The most heavily loaded pinion in a servo drives the output gear. At stall it passes 0.44 N m, and it runs at up to 331 rpm in grease.

Measure z downward from its upper end, in mm. It turns on a fixed hardened pin of 1.98 diameter. A bush face at z −0.1 and another gear's end at z 6.4 limit it lengthways; leave it some float.

It is driven by a wheel 2.0 thick, at z 0 to 2.0. The wheel's hole has 12 tooth spaces of module 0.4 form, 4.88 across their outer ends and 4.3 across the inner ones.

The output gear has 41 teeth, module 0.4, 20° pressure angle and shift −0.4, at 10.6 centres. Its teeth are thinned by 0.04, which gives the mesh all its backlash, and lie from z 2.55 to 6.55. Quantity: 30,000 a year.

At 10.6 mm centres and module 0.4, the mate's 41 teeth leave 12 for this pinion. Twelve standard teeth would be undercut at the root, so they are shifted out by 0.4, which also matches the wheel's −0.4.

Before friction losses, the tooth force is 0.44 / 0.0024 = 183 N on 3.75 mm of shared face. With a form factor near 0.3, that is about 400 MPa at the root. I therefore use 16MnCr5, turned, hobbed and case-hardened.

The same teeth run the full 6.3 mm length. Over the first 2 mm they are turned down to 4.9 mm and pressed into the wheel's toothed hole, 0.02 mm tight. The teeth carry the torque, so the press can stay light and hardly close the bore. The full-height teeth behind form a shoulder for the wheel.

The bore is 2.0 mm, running on the 1.98 mm pin, and leaves just over 1 mm of steel under the tooth roots.

The model, in build123d:

```python
"""Third gear pinion."""

from math import acos, cos, degrees, pi, radians, sin, tan
from build123d import *

SEAM = 0.1
LEAD_IN = 0.15
MESH_4 = (0.4, 12, 41)
SHIFT, PRESSURE_ANGLE = 0.4, 20  # pinions shifted out, wheels in
THRUST_D = 3.0
FACE_3 = 2.0
PINION_3_L = 6.3
SEAT_3_D = 4.9
GEAR_BORE = 2.0
BORE_CHAMFER = 0.1
UP = (Align.CENTER, Align.CENTER, Align.MIN)


def polar(r, angle):
    return r * cos(radians(angle)), r * sin(radians(angle))


def tip_d(module, teeth, shift):
    return module * (teeth + 2 + 2 * shift)


def root_d(module, teeth, shift):
    return module * (teeth - 2.5 + 2 * shift)


def toothed(module, teeth, shift, backlash=0, tip=None, root=None):
    """Section of an involute gear, with a tooth on +x."""
    alpha = radians(PRESSURE_ANGLE)
    base = module * teeth / 2 * cos(alpha)
    top, bottom = (tip or tip_d(module, teeth, shift)) / 2, (root or root_d(module, teeth, shift)) / 2
    start = bottom if base < bottom + 0.02 else base

    def half(r):
        roll = acos(min(base / r, 1))
        return degrees((pi / 2 + 2 * shift * tan(alpha) - backlash / module) / teeth + tan(alpha) - alpha - tan(roll) + roll)

    step, flank = 360 / teeth, (start, (start + top) / 2, top)
    arc = lambda *points: Edge.make_three_point_arc(*(polar(r, a) for r, a in points))
    tooth = [arc(*((r, -half(r)) for r in flank)), arc((top, -half(top)), (top, 0), (top, half(top))), arc(*((r, half(r)) for r in flank[::-1]))]
    if start > bottom:
        tooth = [Edge.make_line(polar(bottom, -half(start)), polar(start, -half(start))), *tooth, Edge.make_line(polar(start, half(start)), polar(bottom, half(start)))]
    tooth.append(arc((bottom, half(start)), (bottom, step / 2), (bottom, step - half(start))))
    return Face(Wire([edge.rotate(Axis.Z, k * step) for k in range(teeth) for edge in tooth]))


def turned(*points):
    """Half section of a round piece, from (radius, height) points."""
    with BuildSketch(Plane.XZ) as section:
        Polygon(*points, align=None)
    return section.sketch


mesh = MESH_4
length = PINION_3_L
seat_d = SEAT_3_D
seat_l = FACE_3
collar = 0

module, teeth, _ = mesh
seat, outside = seat_d / 2, tip_d(module, teeth, SHIFT)
with BuildPart() as gear:
    extrude(toothed(module, teeth, SHIFT), length)
    revolve(turned((seat - LEAD_IN, 0), (outside, 0), (outside, seat_l), (seat, seat_l), (seat, LEAD_IN)), Axis.Z, mode=Mode.SUBTRACT)
    if collar:
        revolve(turned((THRUST_D / 2, length - collar), (outside, length - collar), (outside, length), (THRUST_D / 2, length)), Axis.Z, mode=Mode.SUBTRACT)
    Cylinder(GEAR_BORE / 2, length, align=UP, mode=Mode.SUBTRACT)
    chamfer([e for e in gear.edges().filter_by(GeomType.CIRCLE) if e.is_closed and e.radius < THRUST_D / 2 - SEAM], BORE_CHAMFER)

result = gear.part
```
